- When a cold coil has to be defrosted, this line brings it hot gas from the compressor, through a solenoid valve.
- From the stop in the compressor's stub, which faces up, the valve's stop is 112 mm to the left, 201 to the rear and 380 up. The valve's socket faces right.
- Both sockets take 8 mm tube, 10 mm deep, for brazing.
- The compressor stands on rubber pads and shakes; the valve's far side is held to the frame. The joints must not crack.
- A frame rail lies 490 mm above the stub.
- Pressure: 25 bar at most.
- Needed: 20 a year.

One end shakes and the other is held, so the tube itself has to give way. I run it in three legs along three different directions: 380 mm up, 201 mm to the rear and 112 mm to the left. Whichever way the compressor moves, at least one long leg bends, and the brazed joints see less of it. A direct slanted tube would be stiff along its own length.

The material is copper, 8 x 1 mm, which fits the sockets and brazes well. 25 bar puts less than 10 N/mm² on its wall.

Two bends of 16 mm radius join the legs. The tube is about 680 mm long, in one piece, and stays 106 mm under the frame rail. Its life under vibration is to be tested.

The model, in OpenSCAD:

```openscad
// Hot gas line.

$fn = 96;

DEPTH = 800;
RAIL = 40;
SHELF_Z = 600;
COLD_SHELF = [1510, 517];
LIQUID_D = 8;
THIN_WALL = 1;
SOLENOID_L = 60;
CLIP_REACH = 72;
MAIN_UNIT = [450, 396, 400, 300, 190];
COLD_UNIT = [420, 300, 260, 200, 150];
PAD_H = 12;
HOT_GAS_STUB = [-43, -30, 128];
COLD_UNIT_AT = [COLD_SHELF[0] + (MAIN_UNIT[0] - COLD_UNIT[0]) / 2, COLD_SHELF[1], SHELF_Z + PAD_H];
DEFROST_Z = 1120;
LIQUID_Y = DEPTH - RAIL - CLIP_REACH;
DEFROST_VALVE = [1310, LIQUID_Y, DEFROST_Z];
HOT_GAS = COLD_UNIT_AT + HOT_GAS_STUB;

d = LIQUID_D;
wall = THIN_WALL;
radius = 2 * d;
eps = 0.01;

// From the stop in the hot gas stub to the stop in the defrost valve's right socket.
span = DEFROST_VALVE + [SOLENOID_L, 0, 0] - HOT_GAS;
left = -span[0];
back = span[1];
rise = span[2];

module elbow(d) {
    rotate_extrude(angle = 90)
        translate([radius, 0])
            circle(d = d);
}

// Rod bent up, back and left, longer by extra at both ends.
module bent(d, extra = 0) {
    translate([0, 0, -extra])
        cylinder(d = d, h = rise - radius + extra + eps);

    translate([0, radius, rise - radius])
        rotate([90, 0, -90])
            elbow(d);

    translate([0, radius - eps, rise])
        rotate([-90, 0, 0])
            cylinder(d = d, h = back - 2 * radius + 2 * eps);

    translate([-radius, back - radius, rise])
        elbow(d);

    translate([-radius + eps, back, rise])
        rotate([0, -90, 0])
            cylinder(d = d, h = left - radius + eps + extra);
}

difference() {
    bent(d);
    bent(d - 2 * wall, extra = 1);
}
```
